- Closes the underside of a small battery box and locates it on a robot car's deck.
- Datum: centre of the box's mouth, z up into the box.
- Box: 68 x 30 mm outside, walls 1.4 mm, roof inside at z = 18.4. At the -x end a 20 mm wide piece of wall reaches down to z = -1.4. It has two windows, 5.4 x 1.2 mm, at y = ±5.5, z = 0.1.
- A boss with a 1.7 mm pilot hole ends at z = 11, at (27, -9.7). It takes a 2.2 x 8 mm tapping screw with a 4.2 mm head.
- Battery: 17.5 mm thick, 48 g with its clip, resting on the lid.
- Deck below: two 3.5 mm holes at x = -19 and 21, y = 0. The screw must not touch the deck.
- The lid comes off with one screwdriver.
- Two-part mould, no slides. 1,000 needed yearly.

One screw should be enough, so the far end needs a catch. Two tongues, 5 mm wide and 1 mm thick, reach 1.2 mm into the windows: the lid is laid on flat and slid 1.3 mm home. A notch clears the piece of wall that reaches down.

At the near end, a hollow well rises 11 mm to meet the boss. The short screw sits at its top, far above the deck, and bites 6.6 mm. The well and a small lip beside the wall also locate this end sideways.

The plate is 1.4 mm of ABS, injection-moulded and parted at its inner face; every feature draws up or down. Two ribs 0.7 mm high carry the battery and leave 0.2 mm under the roof.

Two pegs below, 3 mm thick and 2.5 mm long, stand in the deck's holes and stop the box from sliding.

The model, in OpenSCAD:

```openscad
// Battery lid. Its inner face lies on z = 0. It is laid on flat and slid home towards -x.

$fn = 96;
eps = 0.01;

SIDES = [-1, 1];
BOX_L = 68;
BOX_W = 30;
BOX_WALL = 1.4;
BOX_R = 2;
BOX_X = -1;
LID_T = 1.4;
LIP_T = 1.2;
LIP_H = 2;
LIP_PLAY = 0.2;
BED_H = 0.7;
ROOT_R = 0.35;
LID_SCREW = [27, -9.7];
LID_SCREW_D = 2.2;
// the lid's screw sits in a well that reaches up to the boss
BOSS_Z = 11;
WELL_R = 3.5;
WELL_WALL = 0.95;
// the lid's two tongues slide into windows at the box's far end
LUG_W = 20;
TONGUE = [1.2, 5, 1];
TONGUE_PITCH = 11;
TONGUE_Z = 0.1;
TONGUE_PLAY = 0.1;
PEG_X = 20;
PEG_D = 3;
PEG_H = 2.5;
BLOCK_CASE = 46.2;
BLOCK_X = BOX_R - BOX_L / 2;

wall = BOX_WALL - BOX_L / 2;

// Even places about zero.
function row(count, pitch) = [for (k = [0 : count - 1]) (k - (count - 1) / 2) * pitch];

// Right-hand outline of a rib, from its filleted root at x up to its top;
// angle is the one between its base and its side.
function flank(x, height, angle, steps = 24) =
    let (root = x + ROOT_R * tan(angle / 2))
    concat(
        [[root, -eps]],
        [for (i = [0 : steps])
            let (q = 270 - angle * i / steps)
            [root + ROOT_R * cos(q), ROOT_R + ROOT_R * sin(q)]],
        [[x - height * cos(angle) / sin(angle), height]]
    );

module rib_profile(width, height, left = 90, right = 90) {
    left_side = flank(width / 2, height, left);
    polygon(concat(
        flank(width / 2, height, right),
        [for (i = [len(left_side) - 1 : -1 : 0]) [-left_side[i][0], left_side[i][1]]]
    ));
}

// Rib along x, its root fillets mitred at the corners.
module rib(length, width, height, left = 90, right = 90) {
    intersection() {
        rotate([90, 0, 90])
            linear_extrude(length + 4 * ROOT_R, center = true)
                rib_profile(width, height, left, right);
        rotate([90, 0, 0])
            linear_extrude(width + 4 * ROOT_R, center = true)
                rib_profile(length, height);
    }
}

module plate() {
    r = BOX_R + 0.5;
    hull()
        for (x = SIDES, y = SIDES)
            translate([x * (BOX_L / 2 - r), y * (BOX_W / 2 - r), -LID_T])
                cylinder(h = LID_T, r1 = r - LID_T * tan(2), r2 = r);
}

module well() {
    rotate_extrude()
        polygon(concat(
            [[0, -eps]],
            flank(WELL_R, BOSS_Z, atan(BOSS_Z / 0.2)),
            [[0, BOSS_Z]]
        ));
}

module tongue() {
    l = TONGUE[0] + 3;
    h = TONGUE[2] / 2;
    c = 0.25;
    rotate([90, 0, 0])
        linear_extrude(TONGUE[1], center = true)
            polygon([[c, -h], [l, -h], [l, h], [c, h], [0, h - c], [0, c - h]]);
}

module peg() {
    r = PEG_D / 2;
    c = 0.5;
    rotate_extrude()
        polygon([
            [0, -PEG_H],
            [r - 0.1 - c, -PEG_H],
            [r - 0.1 + 0.1 * c / PEG_H, c - PEG_H],
            [r, 0],
            [r, eps],
            [0, eps]
        ]);
}

difference() {
    union() {
        difference() {
            union() {
                plate();
                // this lip and the screw's well locate the near end in the box's mouth
                translate([LID_SCREW[0], BOX_W / 2 - BOX_WALL - LIP_PLAY - LIP_T / 2, 0])
                    rib(6, LIP_T, LIP_H, 80, 88);
                // the battery lies on these
                for (y = row(2, 14))
                    translate([BLOCK_X + BLOCK_CASE / 2 + 1, y, 0])
                        rib(BLOCK_CASE - 8, LIP_T, BED_H);
                translate(LID_SCREW)
                    well();
            }
            // notch for the box's far wall
            translate([wall + TONGUE_PLAY - 2 * BOX_WALL, -LUG_W / 2 - LIP_PLAY, -LID_T - eps])
                cube([2 * BOX_WALL, LUG_W + 2 * LIP_PLAY, LID_T + 2 * eps]);
        }
        for (y = row(2, TONGUE_PITCH))
            translate([wall - TONGUE[0], y, TONGUE_Z])
                tongue();
        for (s = SIDES)
            translate([s * PEG_X - BOX_X, 0, -LID_T])
                peg();
    }
    translate([LID_SCREW[0], LID_SCREW[1], -LID_T - eps])
        cylinder(h = LID_T + BOSS_Z + 2 * eps, r = LID_SCREW_D / 2 + 0.1);
    translate([LID_SCREW[0], LID_SCREW[1], -LID_T - eps])
        cylinder(h = BOSS_Z + eps, r1 = WELL_R - WELL_WALL, r2 = WELL_R - WELL_WALL - 0.2);
}
```
